Gear needed for the end of a bevel pinion shaft, driven by a motor pinion of 22 teeth, module 1.75, 15° right-hand, 64.3 mm away. Datum: the back face of the taper bearing's cone, a 37 mm land. The shaft beyond it is 21.99 mm with a 6 × 6 × 18 key. A 32 mm nut, tightened to 100 Nm, clamps at 22 mm. The pinion's teeth cover 1 to 23 mm. Screw heads on a 75 mm circle stand 0.8 mm past the datum and don't turn; fitters must reach them to adjust the bevel mesh, so the gear has to come off easily. It runs in a 100 mm round chamber with oil, at 1841 rpm and up to 67 Nm. Our shop can't grind tooth flanks. 2,000 a year.

Centre distance and module give 49 teeth, left-hand, 92.3 mm over the tips, which leaves 3.9 mm to the chamber. I hob it from a turned 16MnCr5 slug, case harden it, grind the bore and lap the flanks.

Since it must come off for adjustment, it isn't pressed on. The 22 mm bore slides over shaft and key, and the nut clamps it. At 67 Nm the key's side sees 67 / 0.011 / (12 × 2.5) = 203 MPa even without help from the clamping. If the gear sticks, two M8 threads on a 62 mm circle take a puller.

A hub 2 mm high and 37 mm wide meets the bearing cone's land exactly. It lifts the toothed body 1.2 mm clear of the screw heads. The teeth are 20 mm wide, so the pinion overlaps them by about 1 mm at each end.

The part in FreeCAD (millimetres):

```python
"""First wheel. The bearing cone's back face, the brief's datum, is at z = -2; the teeth start at z = 0, and +Z points to the nut."""

import FreeCAD as App
import Part
from FreeCAD import Vector
from math import acos, atan, cos, degrees, pi, radians, sin, tan

LEAD = 0.5  # lead-in chamfer
FIRST_KEY = (6, 6, 18, 3.5, 2.8)
PRESSURE_ANGLE, BACKLASH = 20, 0.1  # the hardened helical flanks are lapped instead of ground
FIRST_MODULE = 1.75
FIRST_HELIX = 15
FIRST_TEETH = 49
FIRST_FACE, FIRST_HUB, FIRST_BORE, PULLER_BOLTS = 20, (37, 2), 22, 62  # the wheel slides onto its key, and the nut clamps it at 100 Nm; two M8 draw it off


def bore_leads(bore, z0, z1, lead=LEAD):
    corners = [(0, z0), (bore + 2 * lead, z0), (bore, z0 + lead), (bore, z1 - lead), (bore + 2 * lead, z1), (0, z1)]
    points = [Vector(d / 2, 0, z) for d, z in corners]
    section = Part.Face(Part.makePolygon(points + points[:1]))
    return section.revolve(Vector(0, 0, 0), Vector(0, 0, 1), 360)


def circle_of(diameter, count, start=0):
    return [(diameter / 2 * cos(radians(start + 360 * k / count)), diameter / 2 * sin(radians(start + 360 * k / count))) for k in range(count)]


def involute(angle):
    return tan(angle) - angle


def pitch_d(module, teeth, helix):
    return module * teeth / cos(radians(helix))


def twist(module, teeth, helix, length):
    return degrees(2 * length * tan(radians(helix)) / pitch_d(module, teeth, helix))


def helical_teeth(module, teeth, helix, face):
    """A helical gear from z = 0 to face, with a tooth on +X at z = 0; a positive helix is right-handed."""
    pitch = pitch_d(module, teeth, helix) / 2
    alpha = atan(tan(radians(PRESSURE_ANGLE)) / cos(radians(helix)))
    base, root, tip = pitch * cos(alpha), pitch - 1.25 * module, pitch + module
    start = max(base, root)
    half = lambda r: pi / 2 / teeth - BACKLASH / 2 / pitch + involute(alpha) - involute(acos(min(base / r, 1)))
    polar = lambda r, a: Vector(r * cos(a), r * sin(a), 0)
    radii = [root] * (root < base) + [start + (tip - start) * k / 4 for k in range(5)]

    right, left = Part.BSplineCurve(), Part.BSplineCurve()
    right.interpolate([polar(r, -half(r)) for r in radii])
    left.interpolate([polar(r, half(r)) for r in reversed(radii)])
    tooth = [
        right.toShape(),
        Part.Arc(polar(tip, -half(tip)), polar(tip, 0), polar(tip, half(tip))).toShape(),
        left.toShape(),
        Part.Arc(polar(root, half(root)), polar(root, pi / teeth), polar(root, 2 * pi / teeth - half(root))).toShape(),
    ]
    outline = Part.Wire([edge.rotated(Vector(0, 0, 0), Vector(0, 0, 1), 360 * k / teeth) for k in range(teeth) for edge in tooth])

    # a straight sweep, turned by a helix
    angle = twist(module, teeth, helix, face)
    spine = Part.Wire([Part.makeLine(Vector(0, 0, 0), Vector(0, 0, face))])
    guide = Part.makeHelix(abs(360 / angle) * face, face, 1, 0, angle < 0)
    sweep = Part.BRepOffsetAPI.MakePipeShell(spine)
    sweep.setAuxiliarySpine(guide, False, 0)
    sweep.add(outline)
    sweep.build()
    sweep.makeSolid()
    return sweep.shape()


PULLER_HOLES = circle_of(PULLER_BOLTS, 2, 90)

wheel = helical_teeth(FIRST_MODULE, FIRST_TEETH, -FIRST_HELIX, FIRST_FACE)
wheel = wheel.fuse(Part.makeCylinder(FIRST_HUB[0] / 2, FIRST_HUB[1], Vector(0, 0, -FIRST_HUB[1])))
wheel = wheel.cut(bore_leads(FIRST_BORE, -FIRST_HUB[1], FIRST_FACE))
wheel = wheel.cut(Part.makeBox(FIRST_BORE / 2 + FIRST_KEY[4], FIRST_KEY[0], 4 * FIRST_FACE, Vector(0, -FIRST_KEY[0] / 2, -2 * FIRST_FACE)))
for x, y in PULLER_HOLES:
    wheel = wheel.cut(Part.makeCylinder(8 / 2, 4 * FIRST_FACE, Vector(x, y, -2 * FIRST_FACE)))

result = wheel
Part.show(result)
```
